Cables rise through the middle of a welding arm's slewing joint, past a room full of grease. A sleeve fixed to the turning upper part must keep the two apart. Heights count from the top face of that part, on the joint's axis.

- Upper part: a Ø46 bore from 0 down to −58.
- Reducer input: a Ø50 bore from −74 to −214, turning at up to 2,100 rpm round the sleeve.
- Lip seal for a Ø45 shaft: −227 to −235, in a housing that ends at −242.
- A bell mouth and a grommet, both made for a 40 mm bore, plug into the sleeve's ends. Five cables fill it.

The joint turns ±175° at up to 140°/s. The only load is the drag of the cables. 300 a year; it must stay put for the arm's life.

The neighbours leave a thin wall: Ø45 for the seal outside and 40 for the cables inside, so 2.5 mm. C45 tube, turned and blackened, is stiff enough for cable drag. Turning leaves a fine spiral along which grease would creep past the lip, so from −222 down to the lead-in at the end the outside is plunge-ground to Ra 0.2–0.8 µm before blackening. At 140°/s the track moves at only 0.055 m/s, so it is left unhardened.

The sleeve is 251 mm long and ends at −246, just past the seal's housing. It clears the spinning input by 2.5 mm all round.

It is held by a press fit, which is enough against the drag of the cables. The top 40 mm is Ø46.08 for the Ø46 bore. Everything below is Ø45, so the sleeve drops in freely until this last stretch, and a short taper leads it in. A Ø50 collar, 5 high, stops it on the top face and fixes its height. The edges are chamfered 0.8 mm, except at the lower end. The seal is pushed on there, and such a chamfer comes down only to Ø43.4, where a lip for Ø45 needs about Ø41.5 if it is not to be cut or folded. So the outside of that end has a lead-in at 20° to the axis, from Ø45 to Ø41.5 over the last 4.8 mm. It is polished, and rounded to a radius of 2 mm where it meets the track, about 6 mm below the seal. The chamfer inside is only 0.3 mm, which leaves 0.45 mm of flat end face between the two.

The model, in CadQuery:

```python
"""Cable sleeve. Its axis is z; the upper part's top face, from which the brief counts heights, lies at z = 314."""

import cadquery as cq

CASE_BOTTOM = 72
SLEEVE_D, SLEEVE_BORE, SEAL = 46, 40, (45, 60, 8)
DISC_TOP = 314
SLEEVE_LOW, SLEEVE_PRESS = CASE_BOTTOM - 4, 0.04
SLEEVE_TOP = DISC_TOP + 5
SEAL_LEAD_IN = (41.5, 4.8, 2)  # the seal is pushed on over it: diameter at the sleeve's end, length, radius where it meets the track; polished
LOW_CHAMFER = 0.3  # inside the same end
COLLAR_R, CHAMFER = 25, 0.8

SLEEVE_PROFILE = [
    (SLEEVE_BORE / 2, SLEEVE_LOW + LOW_CHAMFER),
    (SLEEVE_BORE / 2 + LOW_CHAMFER, SLEEVE_LOW),
    (SEAL_LEAD_IN[0] / 2, SLEEVE_LOW),
    (SEAL[0] / 2, SLEEVE_LOW + SEAL_LEAD_IN[1]),
    (SEAL[0] / 2, DISC_TOP - 42),
    (SLEEVE_D / 2 + SLEEVE_PRESS, DISC_TOP - 40),
    (SLEEVE_D / 2 + SLEEVE_PRESS, DISC_TOP),
    (COLLAR_R - CHAMFER, DISC_TOP),
    (COLLAR_R, DISC_TOP + CHAMFER),
    (COLLAR_R, SLEEVE_TOP - CHAMFER),
    (COLLAR_R - CHAMFER, SLEEVE_TOP),
    (SLEEVE_BORE / 2 + CHAMFER, SLEEVE_TOP),
    (SLEEVE_BORE / 2, SLEEVE_TOP - CHAMFER),
]


def make_cable_sleeve():
    track_start = SLEEVE_LOW + SEAL_LEAD_IN[1]
    return (
        cq.Workplane("XZ")
        .polyline(SLEEVE_PROFILE)
        .close()
        .revolve(360, (0, 0, 0), (0, 1, 0))
        # round the lead-in into the seal's track
        .edges(cq.selectors.BoxSelector((-1, -1, track_start - 0.1), (1, 1, track_start + 0.1)))
        .fillet(SEAL_LEAD_IN[2])
    )


result = make_cable_sleeve()
```
